- Finger lever in the rear handle of a mains hammer drill; it presses the plunger of a bought switch.
- Datum: the pivot axis, across the handle. Forward is toward the finger.
- Handle: two open-backed pivot grooves, 4.4 mm high and 23 mm apart at their ends. Matching grooves 5.4 mm high lie 56 mm above them. Once the lever is in, the handle's rear cover closes the pivot grooves with a rib 2.2 mm behind the pivot axis.
- Handle window: 18 mm wide, from 4 mm below the pivot to 62 mm above, reaching 33 mm forward under the handle's upper leg. It should stay covered, pressed or not.
- Handle's front surface: about 11 mm forward of the pivot.
- Switch: plunger 42 mm above the pivot, tip level with it, to be pressed about 5 mm. The switch body starts 6.5 mm behind the pivot. Its spring returns the lever.
- Gloved fingers, dust, live parts behind.
- 20,000 a year.

Pivoting at the bottom, the lever swings 7° and presses the plunger by 42 × sin 7° = 5.1 mm. Two 4 mm pegs, 22 mm across, drop into the handle's grooves from behind, and the cover's rib keeps them there with 0.2 mm of play. A second pair at the top stops the lever's return.

The lever is 17 mm wide in the 18 mm window, and its curved front stands clear of the handle for a gloved finger. At the top a thin tongue runs 43 mm forward. Pressing moves it back about 7 mm, so it still reaches past the window's end at 33 mm.

Two pockets from the rear keep the walls near 2.5 mm and leave a 2 mm rib in the middle, which bears on the plunger.

Glass-filled nylon, PA6-GF30, insulates and gives pegs and lever in one shot. It is moulded along its travel and parted through the pegs, so no slides are needed.

CAD program (CadQuery, mm):

```python
"""Trigger, in the whole tool's coordinates: X runs back, away from the finger, and Z up.

The pivot axis runs along Y, through X = TRIGGER_X and Z = TRIGGER_Z.
"""

import cadquery as cq

WALL = 2.5
TRIGGER_X = 443
TRIGGER_Z = -58
TRIGGER_W = 17


def tapered(start, end, size, slope):
    """A block of that section at start, which narrows toward end by slope a side."""
    length = start[0] - end[0]
    less = 2 * slope * length
    return (
        cq.Workplane("YZ", origin=end)
        .rect(size[0] - less, size[1] - less)
        .workplane(offset=length)
        .rect(*size)
        .loft(ruled=True)
    )


profile = (
    cq.Workplane("XZ")
    .moveTo(TRIGGER_X, -61)
    .lineTo(434, -60.5)
    .spline([(427.5, -35), (424, -14), (420.5, -7), (414, -3.7)], includeCurrent=True)
    .lineTo(400, -2.5)
    .lineTo(400, -1)
    .lineTo(420, 1.2)
    .lineTo(TRIGGER_X, 1.6)
    .close()
    .extrude(10, both=True)
)

trigger = profile.intersect(tapered((TRIGGER_X, 0, -30), (395, 0, -30), (TRIGGER_W, 80), 0.03))

hollow = profile.translate((WALL, 0, 1.8))
for s in (-1, 1):
    trigger = trigger.cut(
        hollow.intersect(tapered((TRIGGER_X, s * 3.6, -29.7), (400, s * 3.6, -29.7), (5.2, 57), 0.025))
    )

# pivots and stops
pins = (
    cq.Workplane("XZ", origin=(0, -7, 0))
    .pushPoints([(TRIGGER_X, TRIGGER_Z), (TRIGGER_X, -1.3)])
    .circle(4 / 2)
    .extrude(4)
)
trigger = trigger.union(pins).union(pins.mirror("XZ"))

result = trigger
```
